- Hand valve on top of a rotary vane vacuum pump. Open, it admits room air that carries water vapour out of the pump; shut, it must be airtight.
- Free air admitted: no more than 2.5 m³/h.
- It fits a stepped hole in a flat aluminium face. Depths from that face:
  - recess 21 mm across, to 1.9 mm, holding an O-ring of 16 mm bore and 2.5 mm cord
  - plain bore of 14 mm, to 18 mm; its mouth, in the recess floor, tapers from 15.4 mm to 14 mm over 1.2 mm, to lead an O-ring in
  - M10 × 1.5 thread, 18 to 32 mm
  - air duct, 5 mm across, leaving sideways at 36 mm
- The setting must hold while the pump vibrates, and be changed without tools.
- The recess for the inlet flange begins 43 mm from the hole's axis.
- Indoors, 10 to 40 °C, in damp air.
- We need 1,000 a year.

One turned piece serves as handle, valve and metering jet. Screwed down, its 28 mm head rests on the aluminium face and squeezes the O-ring by 0.6 mm, or 24%. Metal contact sets that squeeze, however hard the user turns.

Half a turn lifts the head 0.75 mm, clear of the ring. Air then enters a groove round the neck, passes a 2 mm cross hole and goes down a 4 mm bore to the duct. The gap under the head is by then about π × 18.5 × 0.15 = 9 mm², against 3.1 mm² for the hole. So the hole sets the flow: at most 3.1 × 0.2 l/s per mm² = 0.6 l/s, or 2.3 m³/h.

Lower on the 13.9 mm neck, a second groove holds an O-ring of 2 mm cord, squeezed by 25% in the plain bore. Its friction keeps the setting, and it stops air from bypassing the hole. With the valve shut, 9 mm of thread is engaged.

Stainless 303 turns easily and stands damp air and hands without plating, which would wear off the thread.

CAD program (FreeCAD, mm):

```python
"""Ballast knob."""

from math import radians, tan

import FreeCAD as App
import Part
from FreeCAD import Vector

KNOB_D = 28
KNOB_H = 11
POINT = tan(radians(20))  # slope of a drill's point


def turned(profile):
    """A closed (radius, z) profile, revolved."""
    points = [Vector(r, 0, z) for r, z in profile]
    face = Part.Face(Part.makePolygon(points + points[:1]))
    return face.revolve(Vector(0, 0, 0), Vector(0, 0, 1), 360)


def groove(root, start, stop):
    base = Vector(0, 0, start)
    outside = Part.makeCylinder((root + 20) / 2, stop - start, base)
    return outside.cut(Part.makeCylinder(root / 2, stop - start, base))


KNOB_L, KNOB_NECK = 27, 14
KNOB_OUTSIDE = [(3.8, -KNOB_L), (5, 1.2 - KNOB_L), (5, -KNOB_NECK), (6.95, -KNOB_NECK), (6.95, 0),
                (KNOB_D / 2, 0), (KNOB_D / 2, KNOB_H - 1), (KNOB_D / 2 - 1, KNOB_H)]
KNOB_GROOVES = [(7.7, -KNOB_NECK - 3, -KNOB_NECK), (11, -11.8, -9), (11, -5, 0), (25, 3, 5)]  # relief, ring, air, grip

knob = turned([(0, -KNOB_L), *KNOB_OUTSIDE, (0, KNOB_H)])
for sizes in KNOB_GROOVES:
    knob = knob.cut(groove(*sizes))
knob = knob.removeSplitter()

# air way, with the drill's point at its end
air_way = turned([(0, -KNOB_L), (2, -KNOB_L), (2, -1), (0, -1 + 2 * POINT)])
knob = knob.cut(air_way)

# metering hole, from the air way out to the air groove
metering_hole = Part.makeCylinder(1, KNOB_D / 2, Vector(0, 0, -2.5), Vector(1, 0, 0))
knob = knob.cut(metering_hole)

result = knob.removeSplitter()
Part.show(result)
```
